In a robot's battery box, eight cells stand in two rows of four, 2 mm apart, on a 1.5 mm lining, and a flat part at each end of the stack has to press on both rows at once; 120 a year. The cell faces are 130 mm wide and 200 mm high, with foam pads between, and two polyester straps, 16 x 0.8 mm and good for 5 kN, go round the stack 14 mm from the cells' top and bottom. The box's floor and a clamp level with the cells' tops are each fixed to it by M5 screws 40 and 110 mm to each side of the middle, reaching 10 mm in, and there is at least 12 mm from the stack to the box's wall, strap included, and 132.5 mm from the middle to each side lining.

With 12 mm of room and a 0.8 mm strap outside, I make it 10 mm thick, from 6061 plate. That leaves 1.2 mm to the wall and 2.5 mm of metal on each side of the M5 threads, which are tapped 12 mm deep into the lower and upper edges, four in each.

It is 262 mm wide, to cover both rows, and 201.5 mm high, from the floor to the cells' tops, so the clamp rests on plate and cells alike.

Eight windows of 50 x 48 mm take out just over a third of the metal. They leave solid bands about 36 mm high at top and bottom, where the straps run and the threads lie, and 12 mm ribs between the windows carry the pressure to those bands. The outer face has a 1.5 mm chamfer all round, so the straps bend over it and aren't cut by a sharp corner. The outline and windows are laser cut.

The model, in CadQuery:

```python
"""End plate. X across the rows, Y up from the floor, Z outward. Two of them press the cells and their pads together; the straps bend round the chamfer."""

import cadquery as cq

PITCH = {3: 0.5, 4: 0.7, 5: 0.8, 6: 1, 8: 1.25, 10: 1.5, 12: 1.75, 16: 2}
HULL_TOP = 280
PACK_FLOOR = 10
PACK_Z = HULL_TOP + PACK_FLOOR
CELL = (50, 130, 200)
CELL_GAP = 2
LINING = 1.5
END_T = 10
ROW_Y = (CELL[1] + CELL_GAP) / 2
END_SCREWS = (-110, -40, 40, 110)
END_CHAMFER = 1.5


def drill(part, face, origin, points, d, depth):
    return part.faces(face).workplane(origin=origin).pushPoints(points).hole(d, depth)


def tap(part, face, origin, points, d, depth):
    """Blind threads, drilled three pitches deeper."""
    part = drill(part, face, origin, points, d, depth)
    return drill(part, face, origin, points, round(d - PITCH[d] + 0.01, 1), depth + 3 * PITCH[d])


CELL_TOP = PACK_Z + LINING + CELL[2]
STACK_HALF = ROW_Y + CELL[1] / 2

high = CELL_TOP - PACK_Z
windows = (
    cq.Workplane("XY", origin=(0, high / 2, -END_T / 2))
    .rarray(62, 82, 4, 2)
    .rect(50, 48)
    .extrude(END_T)
    .edges("|Z")
    .fillet(8)
)
part = (
    cq.Workplane("XY")
    .box(2 * STACK_HALF, high, END_T, centered=(True, False, True))
    .faces(">Z")
    .edges()
    .chamfer(END_CHAMFER)
    .cut(windows)
)
screws = [(x, 0) for x in END_SCREWS]
part = tap(part, "<Y", (0, 0, 0), screws, 5, 12)
part = tap(part, ">Y", (0, high, 0), screws, 5, 12)

result = part
```
